A spring pulls with up to 60 N along the deck of a small drive unit, and this part ties the deck's near edge to the bulkhead below it and carries a cable clip. All its seats lie in one vertical plane; with x from the arm's swing axis and z from the drive screw, the deck has M3 threads at (107, 19) and (126, 14.5), the second for the clip, and the bulkhead has them at (124.5, −7.5) and (141.5, −7.5). The base's top face is at z = −21 and a 9.5 mm sensor runs 1.2 mm behind the plane at z = 0, so nothing may protrude inwards; the arm's swing lever sweeps through the plane between z = −14 and −10, as far back as x = 109; 25 are needed a year, for vacuum at 115 K.

Since all four threads lie in one plane, a flat plate does the job: 3 mm 6061, cut by laser with no bends. Nothing then reaches in towards the sensor.

It spans x = 100 to 153 and z = −20.5 to 27, with the front lower corner left out as far as x = 112, which clears the swing lever by 3 mm, and the rear upper one cut at a slant. The inside corner has a 2.2 mm radius. Three 3.4 mm holes take the screws to deck and bulkhead, and a fourth takes the clip's screw.

The screws stand in a triangle, two low and one 26.5 mm higher, so the plate braces the deck in its own plane. Even if one screw took all 60 N, the hole would see only 60/(3 × 3) = 7 MPa. Three 2.2 mm holes complete the cut.

The lower edge, at z = −20.5, stands 0.5 mm clear of the base. The screws have 0.2 mm of play in their holes, so a plate that reached down to z = −21 could hang below the bulkhead's foot and hold the drive off its seat.

CAD program (CadQuery, mm):

```python
"""Side plate. x = 0 is its front edge, 100 behind the swing axis; y = 0 is the plane of its seats, and z = 0 the height of the drive screw."""

import cadquery as cq

CORNER = 2.2  # radius of the inside corner
CLEARANCE = {2: 2.2, 2.5: 2.7, 3: 3.4, 4: 4.5}  # ISO 273
DRIVE_Z = 38
BASE_Z, BASE_T = 7, 10
BASE_TOP = BASE_Z + BASE_T
DRIVE_FLOOR = BASE_TOP - DRIVE_Z
SIDE_T = 3
SIDE_X = 100
SIDE_L = 53
SIDE_TOP = 27
SIDE_FLAT = 20
SIDE_REAR_Z = 13
SIDE_NOTCH = (12, 3)
SIDE_GAP = 0.5  # the lower edge stands this far off the base, more than the play in the screw holes lets it drop
SIDE_DECK_BOLT, SIDE_LOW_BOLTS, SIDE_LOW_Z, SIDE_CLIP = (107, 19), (124.5, 141.5), -7.5, (126, 14.5)
SIDE_VENTS, SIDE_VENT_D = [(112, 19), (116, -17), (149, -17)], 2.2

SIDE_BOLTS = [SIDE_DECK_BOLT] + [(x, SIDE_LOW_Z) for x in SIDE_LOW_BOLTS]

x, z = SIDE_NOTCH
plate = (
    cq.Workplane("XZ")
    .moveTo(0, z)
    .lineTo(x - CORNER, z)
    .tangentArcPoint((x, z - CORNER), relative=False)
    .lineTo(x, DRIVE_FLOOR + SIDE_GAP)
    .lineTo(SIDE_L, DRIVE_FLOOR + SIDE_GAP)
    .lineTo(SIDE_L, SIDE_REAR_Z)
    .lineTo(SIDE_FLAT, SIDE_TOP)
    .lineTo(0, SIDE_TOP)
    .close()
    .extrude(SIDE_T)
)

holes = (
    cq.Workplane("XZ")
    .pushPoints([(x - SIDE_X, z) for x, z in SIDE_BOLTS + [SIDE_CLIP]])
    .circle(CLEARANCE[3] / 2)
    .extrude(SIDE_T)
)
vents = (
    cq.Workplane("XZ")
    .pushPoints([(x - SIDE_X, z) for x, z in SIDE_VENTS])
    .circle(SIDE_VENT_D / 2)
    .extrude(SIDE_T)
)

result = plate.cut(holes).cut(vents)
```
